A vacuum chamber's door hangs on two hinge forks to the left of its steel front flange. This piece sets them at the right distance and height. Datum: the flange's left edge, its front face and its mid-height.

- Forks: 14 wide, 42 high, centred 76 above and below, with the pin axis 20 left of the edge.
- Screws: M5, through fork and your part into the flange edge, 11 above and below each fork's centre and 7.5 behind the flange's front.
- Door's earth lead: an M4 screw from the front on the line of the pins, 44 below the middle, reaching 7 in. It needs bare metal through to the flange.
- Cabinet opening: 212 high, ending 28 left of the edge.

A hand on the open door pulls 129 N at each fork, and 80 N downwards in all. 200 a year.

Position matters here more than strength, so I mill the bar from 6061-T6, with outline, notches and holes from one zero. It measures 27 x 210 x 15 and leaves 1 mm to the cabinet opening.

Two notches, 14 deep and 42.2 high, locate the forks. They fix the distance between the hinges without pins, and their lower edges pass the door's weight into the bar, which all four screws clamp to the flange. Behind each notch 13 mm of metal stays, which puts the middle of a 14 mm fork at 20.

The bar's front lies 1 behind the flange's. The 5.5 mm holes are therefore 6.5 from its own front, to meet the threads at 7.5.

Anodising insulates. The face on the flange and the seat of the earth screw are masked, so the door's earth path runs through bare aluminium. The M4 thread is blind.

The model, in OpenSCAD:

```openscad
// Hinge bar. x = 0 lies on the flange's edge, y = 0 is its mid-height; z = 0 is the bar's own front, 1 behind the flange's. The bar's notches locate the forks.

$fn = 96;
eps = 0.01;

FLANGE_T = 15;
HINGE_REACH = 20;
HINGE_Z = 76;
BAR_W = 27;
BAR_H = 210;
BAR_T = 15;
BAR_SUNK = 1;
FORK_W = 14;
FORK_H = 42;
FORK_SCREW_Z = 11;
FORK_NOTCH = FORK_H + 0.2;
DOOR_BOND_Z = 44;  // the earth lead runs along the hinge's axis, between the forks
DOOR_BOND_REACH = 7;
M4_PITCH = 0.7;
M5_CLEAR = 5.5;

FORK_SCREWS_Z = [for (hinge = [-HINGE_Z, HINGE_Z], side = [-1, 1]) hinge + side * FORK_SCREW_Z];

function round_tenth(x) = round(x * 10) / 10;

// A flat-bottomed hole, down from the origin.
module bore(d, depth) {
    translate([0, 0, -depth])
        cylinder(d = d, h = depth + eps);
}

// A blind hole that ends in the drill's point, down from the origin.
module drill(d, depth) {
    rotate_extrude()
        polygon([
            [0, eps],
            [0, -depth - d / 2 * tan(20)],
            [d / 2, -depth],
            [d / 2, eps]
        ]);
}

// Tap drill and thread for a screw that reaches so far in: the thread runs on past the tip, and the drill past the thread.
module tap(d, pitch, reach) {
    drill(round_tenth(d - pitch), round_tenth(reach + 3.4 * pitch));
    bore(d, round_tenth(reach + 1.7 * pitch));
}

difference() {
    translate([-BAR_W, -BAR_H / 2, -BAR_T])
        cube([BAR_W, BAR_H, BAR_T]);

    for (y = [-HINGE_Z, HINGE_Z])
        translate([-BAR_W - eps, y - FORK_NOTCH / 2, -BAR_T - eps])
            cube([FORK_W + eps, FORK_NOTCH, BAR_T + 2 * eps]);

    for (y = FORK_SCREWS_Z)
        translate([FORK_W - BAR_W, y, BAR_SUNK - FLANGE_T / 2])
            rotate([0, -90, 0])
                bore(M5_CLEAR, BAR_W);

    translate([-HINGE_REACH, -DOOR_BOND_Z, 0])
        tap(4, M4_PITCH, DOOR_BOND_REACH);
}
```
